Close the top of a robotic mower's electronics housing with a removable cover that also carries the stop switch and the two charging posts.

Datum: the ground under the rear axle, x toward the tail, z up. The housing's rim is 397 × 396 mm outside, from x = -252 to 145. Sixteen M4 standoffs end at z = 301: five each at x = -244 and x = 137, spaced 95 mm about y = 0, and pairs at y = ±190 at x = -148.75, -53.5 and 41.75. A foam seal lies under the edge.

The stop switch needs a standard 22 mm panel hole at x = -190, y = 0. Each charging post has a 12 mm live shank at x = 70, y = ±95, in an insulating bush with a 15.7 mm spigot.

A hand may strike the switch with 100 N. Keep the top below z = 310. It gets wet. 300 a year.

Everything on this cover is a hole in a plane, so it stays a flat plate. A fold or a pressed rib would add work and disturb the sealing face. I laser cut it from 3 mm 5052 and powder coat it against rain.

The stiffness comes from thickness. Loaded with 100 N at its very middle, and only propped at the screws, the plate sinks about 1 mm. The switch sits 54 mm from the front row of screws, where it sinks much less. The top then lies at z = 304.

The outline matches the rim, with 8 mm corner radii. The sixteen screw holes are 4.5 mm, which lets the plate settle on welded work, and their centres keep 8 mm from the edge.

The post holes are 16 mm. They take the bushes' spigots, which keep the live shanks centred and away from the metal. The switch hole is 22.3 mm.

CAD program (build123d, mm):

```python
"""Lid. Its underside is z = 0 here, which lies 301 above the ground; x and y run from the brief's datum."""

from build123d import *

CLEAR = {3: 3.4, 4: 4.5, 5: 5.5, 6: 6.6, 8: 9}  # clearance holes, ISO 273
STOP_X = -190
POST_X = 70
POST_Y = 95
POST_HOLE = 16
SHEET = 3
TUB_Y = 178
TUB_FRONT, TUB_FLOOR, TUB_TOP = -235, 78, 295
TUB = [(TUB_FRONT, TUB_TOP), (TUB_FRONT, TUB_FLOOR), (135, TUB_FLOOR), (178, 180), (128, TUB_TOP)]
RIM_W = 20
RIM_X = (TUB_FRONT + SHEET, TUB[-1][0] - SHEET)
LID_SCREW_OUT = 12
LID_SCREWS = [(RIM_X[0] - LID_SCREW_OUT + i * (RIM_X[1] - RIM_X[0] + 2 * LID_SCREW_OUT) / 4, j * (TUB_Y + LID_SCREW_OUT) / 2)
              for i in range(5) for j in range(-2, 3) if i in (0, 4) or abs(j) == 2]


def outline(points, plane=Plane.XY):
    """A polygon through (x, y) or (x, y, corner radius)."""
    with BuildSketch() as sketch:
        area = sum(a[0] * b[1] - a[1] * b[0] for a, b in zip(points, [*points[1:], points[0]]))
        Polygon(*(p[:2] for p in points[::1 if area > 0 else -1]), align=None)
        for p in points:
            if len(p) > 2 and p[2]:
                fillet(sketch.vertices().sort_by_distance((*p[:2], 0))[0], p[2])
    return plane * sketch.sketch


def rim_outline(out, radius):
    """The tub's mouth, grown by out."""
    return outline([(x, y, radius) for x, y in ((RIM_X[0] - out, -TUB_Y - out), (RIM_X[1] + out, -TUB_Y - out), (RIM_X[1] + out, TUB_Y + out), (RIM_X[0] - out, TUB_Y + out))])


with BuildPart() as lid:
    extrude(rim_outline(RIM_W, 8), SHEET)
    with Locations(*LID_SCREWS):
        Hole(CLEAR[4] / 2)
    with Locations((POST_X, -POST_Y), (POST_X, POST_Y)):
        Hole(POST_HOLE / 2)
    with Locations((STOP_X, 0)):
        Hole(22.3 / 2)  # IEC 60947-5-1 panel hole

result = lid.part
```
